- The right-hand landing gear of a spraying drone that weighs 40 kg full. Right means as seen from in front of the nose, which is the machine's own left. Datum: ground below the machine's centre; x right, y rearward, z up.
- Two upright sockets receive it, at x = 117 and y = -295 and 130. Each is bored 20.2 mm, open at z = 262, with a stop at z = 302 and a 4.5 mm cross hole along x at z = 277.
- It must touch the ground at least 180 mm from the centreline, and from 250 mm in front of the centre to 250 mm behind it, because the machine also stands with its rotor arms folded to the rear.
- Landing: 298 N upward anywhere along the ground contact.
- Grass, mud, pesticide. Operators replace it themselves.
- 200 a year.

One tube bent into a hoop gives both legs and the skid without a weld or a joint to loosen, and it is a single spare part. I use 6061-T6, 20 mm with a 1.5 mm wall, anodised.

From the sockets the tube drops straight, then splays out to x = 200 and rakes back at the rear. All bends have a 45 mm centreline radius, so one bending die makes them. That is tight for T6, so the tube is bent in the softer T4 temper and then aged. The sharp rear corner uses up much length: the straight skid lies on the ground from y = -289 to 296, which covers the contact asked for at both ends.

The worst landing is on the rear end of that straight. It lies 166 mm behind and 83 mm outside the rear socket, a lever of 186 mm: 298 x 186 / 375 mm³ = 148 MPa at the socket's mouth, against a yield of 276. The knees begin below z = 262, so only straight tube enters the sockets. A cross hole in each end takes the retaining bolt.

The part in build123d (millimetres):

```python
"""Right leg."""

import math
from build123d import *

ARM_Z = 340
PLATE_T, FRAME_GAP = 3, 56
FLOOR_Z = ARM_Z - FRAME_GAP / 2
BELLY_Z = FLOOR_Z - PLATE_T
M4_FREE = 4.5
LEG_D, LEG_WALL, LEG_BEND, LEG_X, LEG_Y, KNEE_Z, SKID_X, SKID_Y = 20, 1.5, 45, 117, (-295, 130), 228, 200, (-345, 425)
LEG_SEAT = 7
LEG_BOLT_Z = 32
LEG_PATH = [(LEG_X, LEG_Y[0], BELLY_Z - LEG_SEAT), (LEG_X, LEG_Y[0], KNEE_Z), (SKID_X, SKID_Y[0], LEG_D / 2), (SKID_X, SKID_Y[1], LEG_D / 2), (LEG_X, LEG_Y[1], KNEE_Z), (LEG_X, LEG_Y[1], BELLY_Z - LEG_SEAT)]
X = Vector(1, 0, 0)
Z = Vector(0, 0, 1)


def flip_x(v, side):
    return Vector(side * v.X, v.Y, v.Z)


side = 1

path = [flip_x(Vector(p), side) for p in LEG_PATH]
with BuildPart() as leg:
    with BuildLine() as line:
        here = path[0]
        for a, b, c in zip(path, path[1:], path[2:]):
            u, v = (b - a).normalized(), (c - b).normalized()
            setback = LEG_BEND * math.tan(math.radians(u.get_angle(v) / 2))
            Line(here, b - u * setback)
            here = b + v * setback
            TangentArc(b - u * setback, here, tangent=u)
        Line(here, path[-1])
    with BuildSketch(Plane(path[0], x_dir=X, z_dir=-Z)):
        Circle(LEG_D / 2)
        Circle(LEG_D / 2 - LEG_WALL, mode=Mode.SUBTRACT)
    sweep(path=line.line)
    with Locations(*[(side * LEG_X, y, BELLY_Z - LEG_BOLT_Z) for y in LEG_Y]):
        Cylinder(M4_FREE / 2, LEG_D + 2, rotation=(0, 90, 0), mode=Mode.SUBTRACT)

result = leg.part
```
